Where the lead leaves a micro servo, it must not chafe, kink or pull on its solder joints. The lead is a flat ribbon of three 1.2 mm cores. It passes an opening 4.8 wide and 2.2 high in a 0.75 mm aluminium wall; the opening's upper edge is the joint between two case pieces, so the part can be laid in before they close.

Inside, the top of the circuit board lies 3.05 below the opening's centre, and its end must be held down. Outside there is 8 mm of room from the wall, with a gap beyond it for the lead. Expect vibration and frequent handling, in dry weather. We close 4,000 servos a year.

Closing the case can do the clamping, so the part is a soft TPE moulding trapped at the joint. The mould parts along its middle, with a side core for the lead.

The neck is 2.4 high in the 2.2 opening and is squeezed by 0.2. Two pairs of ribs inside it narrow the passage to about 0.7 and bite on the 1.2 cores. The rest of the passage tapers from 3.4 x 1.0 to 3.3 x 0.9, so it grips the ribbon along its whole length.

Outside, a flange of 6.6 x 3.8 covers the opening by at least 0.8 all round. Inside, a keeper 1.2 thick stops the boot from being pulled out. Its foot reaches 3.35 below the centre, 0.3 more than the distance to the board, and so presses the board down.

The nose tapers from 5.8 x 3 to 4.6 x 2.2 and ends 6.7 from the wall, which spreads the bend.

The model, in build123d:

```python
"""Boot."""

from build123d import *

CUP_TOP = 7.25
BOARD_Z = 2.3
BOARD_T = 0.8
BOARD_TOP = BOARD_Z + BOARD_T
WIRE_D = 1.2
FLANGE_W, FLANGE_H, FLANGE_T, FLANGE_EDGE, BOOT_EDGE = 6.6, 3.8, 1.4, 0.2, 0.3
NOSE_ROOT, NOSE_TIP, BOOT_L = (5.8, 3), (4.6, 2.2), 6.7
NECK_W, NECK_H, NECK_L, KEEPER_T = 4.8, 2.2, 0.8, 1.2
NECK_GRIP, TIP_GRIP, GRIP_RIB_R, GRIP_RIB_H, GRIP_RIB_PITCH = 0.2, 0.3, 0.3, 0.15, 0.8
NECK_SQUEEZE, FOOT_SQUEEZE = 0.2, 0.3  # closing the case clamps the neck on the lead, and the keeper's foot on the board
BOOT_Z = CUP_TOP - NECK_H / 2


def make_boot_passage():
    """Way of the three cores through the boot. It grips them over its whole length, and two pairs of ribs bite them in the neck"""
    rib_z = (WIRE_D - NECK_GRIP) / 2 - GRIP_RIB_H + GRIP_RIB_R
    with BuildPart() as passage:
        for x, grip in ((-NECK_L - KEEPER_T, NECK_GRIP), (BOOT_L, TIP_GRIP)):
            with BuildSketch(Plane.YZ.offset(x)):
                SlotOverall(3 * WIRE_D - grip, WIRE_D - grip)
        loft(ruled=True)
        with BuildSketch(Plane.XZ):
            with Locations((-NECK_L / 2, 0)):
                with GridLocations(GRIP_RIB_PITCH, 2 * rib_z, 2, 2):
                    Circle(GRIP_RIB_R)
        extrude(amount=NECK_W, both=True, mode=Mode.SUBTRACT)
    return passage.part


hollow = True

passage = make_boot_passage()
foot = BOARD_TOP - FOOT_SQUEEZE - BOOT_Z
with BuildPart() as boot:
    with BuildSketch(Plane.YZ):
        RectangleRounded(FLANGE_W, FLANGE_H, BOOT_EDGE)
    extrude(amount=FLANGE_T)
    fillet(boot.edges().group_by(Axis.X)[0] + boot.edges().group_by(Axis.X)[-1], FLANGE_EDGE)
    for x, size in ((FLANGE_T, NOSE_ROOT), (BOOT_L, NOSE_TIP)):
        with BuildSketch(Plane.YZ.offset(x)):
            RectangleRounded(*size, BOOT_EDGE)
    loft(ruled=True)
    with BuildSketch(Plane.YZ):  # the neck lies in the cup's notch
        Rectangle(NECK_W, NECK_H + NECK_SQUEEZE)
    extrude(amount=-NECK_L)
    with BuildSketch(Plane.YZ.offset(-NECK_L)):  # the keeper lies behind the wall, and its foot stands on the board
        with Locations((0, foot)):
            RectangleRounded(NECK_W, FLANGE_H / 2 - foot, BOOT_EDGE, align=(Align.CENTER, Align.MIN))
    extrude(amount=-KEEPER_T)
    if hollow:
        add(passage, mode=Mode.SUBTRACT)

result = boot.part
```
